On each side of our rover two parallel bars rock together, and something has to stop them before a raised tyre hits the lower bar.

A 4 mm steel dowel stands midway between the bars' pivots, 24 mm from each. The bars are 5 mm thick, and their edges lie 9 mm from the lines through their pivots. At a tilt A the gap between tyre and lower bar is 112 cos A - 64 mm. I want at least 4 mm left at the hard stop, yet 52 degrees of free rocking or as near as you can get.

An O-ring, 9 mm inside and 1.5 mm thick, should touch the bars about a degree before the hard stop. The stop takes up to 115 N from a bar and must stay on the dowel. Twenty a year.

The gap rule sets the size. 4 mm is left at 52.5 degrees, and there a bar's edge stands 24 cos 52.5 - 9 = 5.6 mm from the dowel's axis. So the collar has a radius of 5.6 mm. At 4.5 mm the bars would rock to 55.8 degrees and the tyre would touch.

The O-ring sits in a groove 9 mm in diameter and 2.1 mm wide. Its outside radius is 6 mm, which meets the bars at 51.3 degrees, and it has room to flatten before the metal lands take over.

The collar is turned from 6061 bar, anodised, and 5 mm long like the bars' thickness. Its bore is reamed to 3.97 mm, a press fit that holds it on the dowel without a screw. Under the groove 2.5 mm of wall remains to carry the press. Small chamfers at both ends of the bore help it on.

The part in build123d (millimetres):

```python
"""Stop collar."""

from build123d import *

LEAD_IN, PRESS = 0.3, 0.03                          # chamfer of bores; a dowel's interference
BAR_T = 5
STOP_R = 5.6
BUFFER_BORE = 9
BUFFER_GROOVE_W = 2.1
STOP_COLLAR = [(STOP_R - LEAD_IN, -BAR_T / 2), (STOP_R, LEAD_IN - BAR_T / 2), (STOP_R, BAR_T / 2 - LEAD_IN), (STOP_R - LEAD_IN, BAR_T / 2)], 4 - PRESS


def outline(corners):
    """A face through corners (x, y) or (x, y, radius)."""
    area = sum(a[0] * b[1] - a[1] * b[0] for a, b in zip(corners, [*corners[1:], corners[0]]))
    with BuildSketch() as face:
        Polygon(*[c[:2] for c in corners[::1 if area > 0 else -1]], align=None)
        for x, y, *radius in corners:
            if radius:
                fillet(face.vertices().sort_by_distance((x, y, 0))[0], radius[0])
    return face.sketch


def turned(profile):
    """Revolves corners (radius, z) into the part being built."""
    revolve(Plane.XZ * outline(profile), Axis.Z)


def ring(inner, outer, z0, z1):
    return [(inner, z0), (outer, z0), (outer, z1), (inner, z1)]


def make_spacer(outside, bore):
    (_, low), (_, high), r = outside[0], outside[-1], bore / 2
    with BuildPart() as spacer:
        turned([*outside, (r + LEAD_IN, high), (r, high - LEAD_IN), (r, low + LEAD_IN), (r + LEAD_IN, low)])
    return spacer.part


plain = make_spacer(*STOP_COLLAR)
with BuildPart() as collar:
    add(plain)
    revolve(Plane.XZ * outline(ring(BUFFER_BORE / 2, STOP_R + 1, -BUFFER_GROOVE_W / 2, BUFFER_GROOVE_W / 2)), Axis.Z, mode=Mode.SUBTRACT)

result = collar.part
```
